Small stops are needed on the plain 2 mm steel shafts of a toy car. Four keep the axles from sliding sideways; two locate a gear on a fixed shaft.

- Shaft: smooth wire with a 0.3 mm chamfer at its ends and no groove or flat. The stop is pushed on from either end and stays where it is left.
- Axles: the stop turns against a wooden rail with a 2.2 mm hole.
- Fixed shaft: one stop fits the 3.2 mm between a rail and the gear. A screw head comes within 4.7 mm of the shaft's centre.
- Load: 20 N along the shaft, also after months in place.
- Salt water drips on it.
- Six to a car: 120,000 a year.

With no groove to lock into, the stop has to hold by its own stretch. A bore of 1.9 mm on 2 mm wire stretches the plastic by about 5%. HDPE takes that without cracking, and salt water does not harm it. I estimate a grip of 60 N when new and 25 N once the plastic has relaxed, against the 20 N asked; this is to be tested.

It is 3 mm long, which fits the 3.2 mm beside the gear, and 5 mm across, well clear of the screw head. The flat ring on each end runs from 2.5 to 4 mm in diameter, so it bears fully outside the 2.2 mm hole. There 20 N makes 2.6 MPa on the wood.

Both ends are alike, with 0.3 mm lead-ins and rounded rims, so it cannot go on the wrong way. One mould covers all six places.

CAD program (CadQuery, mm):

```python
"""Sleeve."""

import cadquery as cq

ROD_D = 2
SLEEVE_BORE = ROD_D - 0.1
LEAD_IN = 0.3
SLEEVE_D, SLEEVE_L, SLEEVE_EDGE = 5, 3, 0.5

result = (
    cq.Workplane("XY")
    .cylinder(SLEEVE_L, SLEEVE_D / 2)
    .edges("%CIRCLE")
    .fillet(SLEEVE_EDGE)
    .faces(">Z")
    .workplane()
    .hole(SLEEVE_BORE)
    .faces("<Z or >Z")
    .edges(cq.selectors.RadiusNthSelector(0))
    .chamfer(LEAD_IN)
)
```
